- One of a pair in a drone's belly, from which the camera door hangs, or a payload of up to 2 kg in its place.
- Datum: front face of the front frame. The two plywood frames fill 0 to 6 and 120 to 126 mm, and can be notched.
- M4 screws come up from below at 19 and 107 mm, and pass 4 mm of door first.
- The door's ribs press against the underside.
- Worst load: 3 g on 2 kg, shared by four screws, so 15 N each.
- Crews change payloads in the field, so the screws are undone often.
- Yearly need: 40.

Frequent screwing decides the material. Threads in plywood or plastic would wear, so the rail is 6061 aluminium with two tapped M4 holes. The bar is 6 mm thick, which gives 1.5 diameters of thread.

It is a 10 x 6 mm flat bar, sawn to 126 mm so that it runs through both frames and ends flush with their outer faces. The frames' notches hold it, with glue. Drilling and tapping in a jig is all the machining.

Strength isn't the limit. Each 15 N load hangs 16 mm from the middle of a frame, and 235 N mm over the 36 mm³ left beside the hole is under 7 MPa. The bar weighs 20 g. Both sides take the same piece.

CAD program (FreeCAD, mm):

```python
"""Payload rail. x runs aft from the drone's nose, so the brief's datum, the front frame's front face, lies at x = 746."""

import FreeCAD as App
import Part
from FreeCAD import Vector

Z = Vector(0, 0, 1)
PLY = 6
DOOR_X = 809
DOOR_PITCH = 88
FRAMES_X = {"front": 746, "middle": 866}
RAIL_SIZE = (10, 6)

DOOR_SCREWS_X = [DOOR_X + a * DOOR_PITCH / 2 for a in (1, -1)]
RAIL_X = (FRAMES_X["front"], FRAMES_X["middle"] + PLY)


def make_rail():
    """Its two M4 holes hold the door, or a payload of up to 2 kg that hangs in the door's place."""
    width, height = RAIL_SIZE
    rail = Part.makeBox(RAIL_X[1] - RAIL_X[0], width, height, Vector(RAIL_X[0], -width / 2, 0))
    holes = [Part.makeCylinder(4 / 2, height, Vector(x, 0, 0), Z) for x in DOOR_SCREWS_X]
    return rail.cut(holes)


result = make_rail()
Part.show(result)
```
